A 19.5 kg drone stands on four upright carbon leg tubes of 22 mm diameter, and each needs a foot for concrete, gravel and wet grass. Standing puts 48 N on each; a landing with drift drags one sideways with 170 N. The tube's cut end must be kept off the ground, and the foot must not pull off in mud. It lives outdoors in sun and frost, and 240 are needed a year.

Grip, cushioning and weather all point to rubber, and EPDM stands ozone and cold. At 240 a year a simple two-part mould pays for itself.

A square pad of 48 mm, 11 mm thick, spreads the load on soft ground. Above it a stem tapers from 36 to 27 mm, up to a height of 55 mm. Its bore of 22.1 mm takes the tube 47 mm deep, which leaves a long bond against a sideways drag and against pulling off in mud. Below the tube 8 mm of solid rubber keeps the carbon's edge from the ground.

The mould parts at the sole. So everything narrows upward from there: the pad's sides have 1° of draft, and the stem bulges slightly but never widens. A 2 mm fillet rounds the corner between stem and pad, where a crack could start. The sole has a ring groove 6 mm deep with sloping sides.

The model, in CadQuery:

```python
"""Foot."""

import cadquery as cq

GLUE = 0.2  # the foot's bore is half of this wider than the tube
LEG_D = 22
FOOT_PAD, FOOT_PAD_H, FOOT_H, FOOT_D, FOOT_TOP_D, FOOT_SOLE, FOOT_BLEND = 48, 11, 55, 36, 27, 8, 2
SOLE_GROOVE = [(25, 0), (27, 6), (39, 6), (41, 0)]  # diameter, depth


def spun(profile):
    """A revolve from (diameter, length) corners."""
    points = [(d / 2, z) for d, z in profile]
    return cq.Workplane("XZ").polyline(points).close().revolve(360, (0, 0, 0), (0, 1, 0))


pad = (
    cq.Workplane("XY")
    .placeSketch(cq.Sketch().rect(FOOT_PAD, FOOT_PAD).vertices().fillet(2))
    .extrude(FOOT_PAD_H, taper=1)
    .faces(">Z")
    .edges()
    .chamfer(1.5)
)

socket = (
    cq.Workplane("XZ")
    .moveTo(FOOT_TOP_D / 2, FOOT_H)
    .lineTo(0, FOOT_H)
    .lineTo(0, FOOT_PAD_H)
    .lineTo(FOOT_D / 2, FOOT_PAD_H)
    .threePointArc((FOOT_D / 2 - 1.3, (FOOT_H + FOOT_PAD_H) / 2), (FOOT_TOP_D / 2, FOOT_H))
    .close()
    .revolve(360, (0, 0, 0), (0, 1, 0))
)

foot = (
    pad.union(socket)
    .edges(cq.selectors.NearestToPointSelector((0, 0, FOOT_PAD_H)))
    .fillet(FOOT_BLEND)
    .faces(">Z")
    .workplane(origin=(0, 0, FOOT_H))
    .hole(LEG_D + GLUE / 2, FOOT_H - FOOT_SOLE)
    .cut(spun(SOLE_GROOVE))
)

result = foot
```
